- Rear half of a toy truck's gearbox casing and backbone; 50,000 a year.
- Datum: drive shaft axis at the joint face; x rearward, y right, z up; mm.
- Front half: 2 × 2.8 pegs at (y, z) (−9.9, 31), (9.9, 18.5), (±9.9, 6), (±9.9, −5.6).
- Motor 6 × 12, upright: x 0, y −2.1, z 36.2–48.2; its pinion, 3.2 across, hangs below at z 32.2–35.5. Two 0.8 leads leave upward; a pull mustn't reach it. Cap bore 11.9, from z 46.4.
- Along x: 2 mm drive shaft passes through, put in from the front with a 5.2 pinion already on its rear end; 2 mm shaft, z 21.2, ends x 3.8; 1 mm pin, y 4.98, z 26.94, ends x 2.8; idler bore 2.15, z 10.6, x −3.7 to 0.3.
- Upright 1 mm pin: x 1.3, y 4.98, z 28.7–36.7; its gear, 12.3 across, at z 33–34, with a pinion under it down to z 29.9.
- Axle case twists ±20°: bore 8.24 at x 13.4, narrowing to 8.02 at x 24; pocket radius 5.75, half-height 3.29, x 16.4–18.7. It brings 0.58 N m of bending.
- Sliding lock: bore 8.4, jaws 25.5 apart.

The shell needs bearings, sockets and a motor seat in one cheap piece, so it is moulded in ABS. It parts on the joint face: laid open side up, it holds motor and gears until the front half closes.

The axle case turns on a slightly tapered sleeve, 8.2 mm across at its root. Two lugs on it hold the case lengthwise and stop the twist. At the sleeve's root 0.58 N m over a 41 mm³ modulus gives 14 MPa. Inside, the sleeve runs on as a tube, tied by two ribs to the floor and a cross rib, so that the thin wall doesn't carry the bending alone.

The upright pin's gear reaches x 7.45, beyond the 6.2 mm half-depth, so a blister of 7.6 mm radius covers it. The idler runs on a moulded stud. Small ribs keep the motor can from turning. Above it, a 1.4 mm slot in a 2 mm lid squeezes the two 0.8 mm leads and takes their pull. The body is 25.2 mm wide, to pass between the lock's jaws.

The part in CadQuery (millimetres):

```python
"""Gearbox rear."""

import math
import cadquery as cq

WALL = 1.1
DRAFT = 0.6
PLAY = 0.2
SHAFT_PLAY = 0.15
GAP = 0.15  # between faces that slide
SNUG, CRUSH, CRUSH_RIB_D = 0.02, 0.2, 0.5  # on the diameter of a push fit: its hole is tight by SNUG, its ribs by CRUSH, twice a moulding's scatter
SLIP = 0.06  # on the diameter of a seat that two halves close over
LEAD = 0.3  # lead-in chamfer
PEG_D, PEG_L, PEG_BOSS_D = 2.0, 2.8, 3.8
GATE_STUB = 0.5  # the most that a gate leaves standing
MOTOR_PINION, YELLOW_WHEEL = (0.3, 8, 0.5), (0.3, 40, -0.5)
RED_PINION, SPUR, IDLER = (0.4, 10, 0.3), (0.4, 28, -0.3), (0.4, 25, 0.3)


def centres(a, b):
    return a[0] * (a[1] + b[1]) / 2


SHAFT_D = 2
PIN_D = 1
PIN_L = 8
ENGINE_SHAFT_X = (-10.2, 3.8)
GEAR_X = -3.7
GEAR_W = 1.6
GEAR_HUB_END = 0.3
CROWN_HUB_D = 4.4
BOX_W, BOX_HALF, BOX_LOW, BOX_TOP, BOX_CORNERS, BOX_EDGE = 25.2, 6.2, -9, 35.6, (5, 1.5), 0.8
BOX_PEGS = [(-9.9, 31), (9.9, 18.5), (-9.9, 6), (9.9, 6), (-9.9, -5.6), (9.9, -5.6)]
REAR_RIB_Y, SLEEVE_FOOT = 3, 0.5  # brace the walls round the sleeves
TOWER_D, TOWER_STEP, TOWER_NECK_D, TOWER_END, TOWER_BORE = 13.4, 46.3, 12, 48.25, 10.2
TOWER_LID_T = 2
TOWER_ROOM = (38.5, 45.2)
WIRE_HOLE_D = 3.4
MOTOR_D = 6
MOTOR_L = 12
MOTOR_Y, MOTOR_Z = -2.1, 36.2
MOTOR_COLLAR = (3.2, 0.9)
YELLOW_X, YELLOW_Z, YELLOW_W, YELLOW_PINION_L = 1.3, 33, 1.0, 3.1
YELLOW_Y = MOTOR_Y + math.sqrt(centres(MOTOR_PINION, YELLOW_WHEEL) ** 2 - YELLOW_X**2)
YELLOW_PIN_Z, BLISTER_R = 28.7, 7.6
IDLER_Z = centres(SPUR, IDLER)
CRANK_Z = 2 * IDLER_Z
RED_Z = CRANK_Z + math.sqrt(centres(RED_PINION, SPUR) ** 2 - YELLOW_Y**2)
RED_HUB_D = 3
RED_PIN_X = -5.2
SLEEVE_D, SLEEVE_BORE, REAR_SLEEVE = 8.2, 5.7, 12.3  # up to the lugs' ends
SLEEVE_TAIL = 5.5  # runs on past the rear lugs, so that the waist sags by a degree only
SLEEVE_LUG_R, SLEEVE_LUG_W, SLEEVE_LUG_L = 5.6, 3, 2
LEAD_D, LEAD_GRIP = 0.8, 0.7  # a lead, and the room that it gets where it is gripped
X = cq.Vector(1, 0, 0)
Z = cq.Vector(0, 0, 1)
SLOPE = math.tan(math.radians(DRAFT))


def polar(r, degrees):
    return r * math.cos(math.radians(degrees)), r * math.sin(math.radians(degrees))


def across(x, way=1):
    """A plane square to the truck's length, with z upward in it."""
    return cq.Plane(origin=(x, 0, 0), xDir=(0, way, 0), normal=(way, 0, 0))


def turned(profile, at=(0, 0, 0), way=Z):
    """Revolves a profile of (radius, height) about `way` through `at`."""
    on = cq.Plane(origin=at, normal=way)
    section = cq.Plane(origin=on.origin, xDir=on.xDir, normal=on.yDir * -1)
    return cq.Workplane(section).polyline(profile).close().revolve(360, (0, 0, 0), (0, 1, 0))


def post(at, way, d, length, draft=0, lead=0):
    """A round boss, peg or hole that narrows by its draft and may end in a chamfer."""
    tip = d / 2 - length * math.tan(math.radians(draft))
    end = [(tip, length - lead), (tip - lead, length)] if lead else [(tip, length)]
    return turned([(0, 0), (d / 2, 0), *end, (0, length)], at, way)


def socket(at, way, d, depth, lead=LEAD / 2):
    """A hole with a chamfered mouth."""
    return turned([(0, 0), (d / 2 + lead, 0), (d / 2, lead), (d / 2, depth), (0, depth)], at, way)


def peg_hole(at, way, depth, d=PEG_D):
    """Ribbed for a peg's length; what lies deeper only cores out the boss."""
    seat = min(depth, PEG_L + 0.1)
    hole = socket(at, way, d - SNUG, seat)
    # ribs that flatten on a peg of diameter d, so that it grips whatever the scatter
    mouth = cq.Plane(origin=at, normal=way)
    for k in range(4):
        foot = mouth.toWorldCoords((*polar((d - CRUSH + CRUSH_RIB_D) / 2, 360 * (k + 0.5) / 4), seat))
        hole = hole.cut(post(foot, way * -1, CRUSH_RIB_D, seat - LEAD / 2, lead=LEAD / 2))
    if depth > seat + WALL / 2:
        hole = hole.union(post(cq.Vector(at) + way * seat, way, d - 2 * CRUSH, depth - seat, 3))
    return hole


def block(xs, ys, zs):
    """A rectangular pad or pocket between the given faces."""
    size = [abs(b - a) for a, b in (xs, ys, zs)]
    return cq.Workplane(origin=(min(xs), min(ys), min(zs))).box(*size, centered=False)


def prism(on, corners, length, draft=0):
    """Extrudes a polygon from a plane."""
    return cq.Workplane(on).polyline(corners).close().extrude(length, taper=draft)


def oblong(us, vs):
    return [(us[0], vs[0]), (us[1], vs[0]), (us[1], vs[1]), (us[0], vs[1])]


def both(half):
    return -half, half


def about(middle, width):
    return middle - width / 2, middle + width / 2


def mirrored(half):
    """A whole outline from the half that lies above its first axis."""
    return [(u, -v) for u, v in half] + half[::-1]


def beyond(x):
    """All the room behind a plane square to the truck's length."""
    return block((x, 40), both(40), (-40, 80))


def box_body(inset, depth):
    outline = (
        cq.Sketch()
        .rect(BOX_W - 2 * inset, BOX_TOP - BOX_LOW - 2 * inset)
        .vertices("<Y")
        .fillet(BOX_CORNERS[0] - inset)
        .reset()
        .vertices(">Y")
        .fillet(BOX_CORNERS[1] - inset)
        .reset()
    )
    middle = cq.Plane(origin=(0, 0, (BOX_LOW + BOX_TOP) / 2), xDir=(0, 1, 0), normal=(1, 0, 0))
    return cq.Workplane(middle).placeSketch(outline).extrude(depth, taper=DRAFT)


def blister(inset):
    """The bulge round the yellow gear, on the far side of the rear shell."""
    low, top = YELLOW_Z - 2 * PLAY - WALL + inset, YELLOW_Z + YELLOW_W + 2 * PLAY + WALL - inset
    bulge = post((YELLOW_X, YELLOW_Y, low), Z, 2 * (BLISTER_R - inset), top - low)
    return bulge.intersect(beyond(BOX_HALF - WALL - 0.5 * bool(inset)))


def gearbox_skin():
    neck = TOWER_END + 0.25  # the rear neck runs into the lid
    tower = turned([(0, BOX_TOP - 0.5), (TOWER_D / 2, BOX_TOP - 0.4), (TOWER_D / 2, TOWER_STEP), (TOWER_NECK_D / 2, TOWER_STEP + 0.05), (TOWER_NECK_D / 2, neck), (0, neck + 0.2)])
    return (
        box_body(0, BOX_HALF)
        .faces(">X")
        .edges()
        .fillet(BOX_EDGE)
        .union(tower)
        .intersect(beyond(0))
        .union(blister(0))
    )


def lug_windows():
    """Openings behind the sleeve's lugs, through which the core forms their backs."""
    length = BOX_HALF + REAR_SLEEVE - SLEEVE_LUG_L
    windows = cq.Workplane()
    for way in (-1, 1):
        us = sorted((way * SLEEVE_BORE / 2, way * (SLEEVE_LUG_R + 0.3)))
        windows = windows.add(prism(across(0), oblong(us, both(SLEEVE_LUG_W / 2 + 0.3)), length, DRAFT))
    return (
        windows.combine()
        .cut(post((BOX_HALF, 0, 0), X, SLEEVE_D, length, DRAFT))
        .cut(post((0, 0, 0), X, SLEEVE_D, BOX_HALF))
    )


def rear_bracing():
    """The waist's sleeve runs on inside, where two ribs tie it to the floor and to a cross rib."""
    wall, face = BOX_HALF - WALL, GEAR_HUB_END + GAP
    bracing = post((wall, 0, 0), -X, SLEEVE_D - 0.1, wall - GEAR_X - GEAR_W - 2 * PLAY, DRAFT)
    for y in both(REAR_RIB_Y):
        bracing = bracing.union(prism(across(wall, -1), oblong(about(y, WALL), (BOX_LOW + WALL / 2, IDLER_Z)), wall - face - PLAY, DRAFT))
    bracing = bracing.union(prism(across(wall, -1), oblong(both((BOX_W - WALL) / 2), about(IDLER_Z, WALL)), wall - face - PLAY, DRAFT))
    foot = turned([(0, 0), (SLEEVE_D / 2 + SLEEVE_FOOT, 0), (SLEEVE_D / 2 - 0.1, SLEEVE_FOOT + 0.1), (0, SLEEVE_FOOT + 0.1)], (BOX_HALF, 0, 0), X)
    return bracing.union(foot)


def gearbox_shell():
    """The room, the motor's seat, peg bosses, and the sleeve that an axle case closes round."""
    depth, sleeve, tail = BOX_HALF - WALL, REAR_SLEEVE, SLEEVE_TAIL
    lugs = post((BOX_HALF + sleeve, 0, 0), -X, 2 * SLEEVE_LUG_R, SLEEVE_LUG_L).intersect(
        block(both(BOX_HALF + sleeve), both(SLEEVE_LUG_R), both(SLEEVE_LUG_W / 2))
    )
    low, top = TOWER_ROOM
    shell = (
        gearbox_skin()
        .cut(box_body(WALL, depth))
        .cut(turned([(0, low - 0.2), (TOWER_BORE / 2, low), (TOWER_BORE / 2, top - 0.2), (0, top)]))
        .cut(post((0, MOTOR_Y, MOTOR_Z), Z, MOTOR_D + SLIP, MOTOR_L + 0.6))
    )
    for start, end in (MOTOR_Z, low - LEAD), (top, MOTOR_Z + MOTOR_L):  # crush ribs keep the can from turning
        shell = shell.union(post(((MOTOR_D - CRUSH + CRUSH_RIB_D) / 2, MOTOR_Y, start), Z, CRUSH_RIB_D, end - start))
    shell = shell.cut(post((0, MOTOR_Y, YELLOW_Z), Z, MOTOR_COLLAR[0] + 2 * GATE_STUB + PLAY, MOTOR_L))  # clears the gate on the pinion's collar
    for y, z in BOX_PEGS:
        shell = shell.union(post((depth, y, z), -X, PEG_BOSS_D, depth, DRAFT))
    return (
        shell.union(post((BOX_HALF, 0, 0), X, SLEEVE_D, sleeve + tail, DRAFT))
        .union(lugs)
        .union(rear_bracing())
        .cut(post((-PEG_L, 0, 0), X, SLEEVE_BORE + 0.2, PEG_L + BOX_HALF + sleeve + tail, DRAFT))
        .cut(lug_windows())
    )


def tower_lid():
    """Lies on the motor and takes the cap; the two leads jam side by side in its slot, which keeps a pull off the motor."""
    r, top = TOWER_NECK_D / 2, TOWER_END + TOWER_LID_T
    slot = [(x, y + MOTOR_Y) for x, y in mirrored([(-r, WIRE_HOLE_D / 2), (-LEAD_D, LEAD_GRIP + 0.02), (0, LEAD_GRIP)])]
    return (
        turned([(0, TOWER_END), (r, TOWER_END + 0.15), (r, top - LEAD), (r - LEAD, top), (0, top + 0.15)])
        .cut(post((0, MOTOR_Y, TOWER_END), Z, 2 * LEAD_GRIP, 2 * TOWER_LID_T))
        .cut(prism(cq.Plane(origin=(0, 0, TOWER_END), xDir=(1, 0, 0), normal=(0, 0, 1)), slot, 2 * TOWER_LID_T))
    )


def make_gearbox_rear():
    """Lying open side up, it carries the motor and every gear until the front shell is pressed on."""
    wall, face = BOX_HALF - WALL, GEAR_HUB_END + GAP
    shelf = YELLOW_Z - YELLOW_PINION_L - GAP
    shell = gearbox_shell().cut(blister(WALL)).union(tower_lid())
    shell = shell.cut(post((0, MOTOR_D / 2, TOWER_END - WALL - 0.05), X, 2 * WALL, PEG_L, DRAFT))  # cores out the neck beside the motor
    for y, z in BOX_PEGS:
        shell = shell.cut(peg_hole((0, y, z), X, wall))
    bracket = oblong((-YELLOW_Y - 1.8, -YELLOW_Y + 1.8), (RED_Z - 1.8, shelf + (wall - face) * SLOPE))
    return (
        shell.union(post((wall, 0, CRANK_Z), -X, CROWN_HUB_D, wall - face, DRAFT))
        .cut(socket((face, 0, CRANK_Z), X, SHAFT_D + SHAFT_PLAY, ENGINE_SHAFT_X[1] + PLAY - face, LEAD))
        .union(post((wall, 0, IDLER_Z), -X, RED_HUB_D + PLAY, wall - face, DRAFT))
        .union(post((face, 0, IDLER_Z), -X, PEG_D, face - GEAR_X, DRAFT, LEAD))  # the idler's stud
        .union(prism(across(wall, -1), bracket, wall - face, DRAFT))  # carries the red gear's pin and the yellow one's foot
        .cut(socket((face, YELLOW_Y, RED_Z), X, PIN_D, RED_PIN_X + PIN_L + 0.1 - face, LEAD))
        .cut(post((YELLOW_X, YELLOW_Y, YELLOW_PIN_Z), Z, PIN_D, PIN_L + 0.05))
        .cut(block((0, YELLOW_X), (YELLOW_Y - PIN_D / 2, YELLOW_Y + PIN_D / 2), (YELLOW_PIN_Z, YELLOW_PIN_Z + PIN_L + 0.05)))
    )


result = make_gearbox_rear()
```
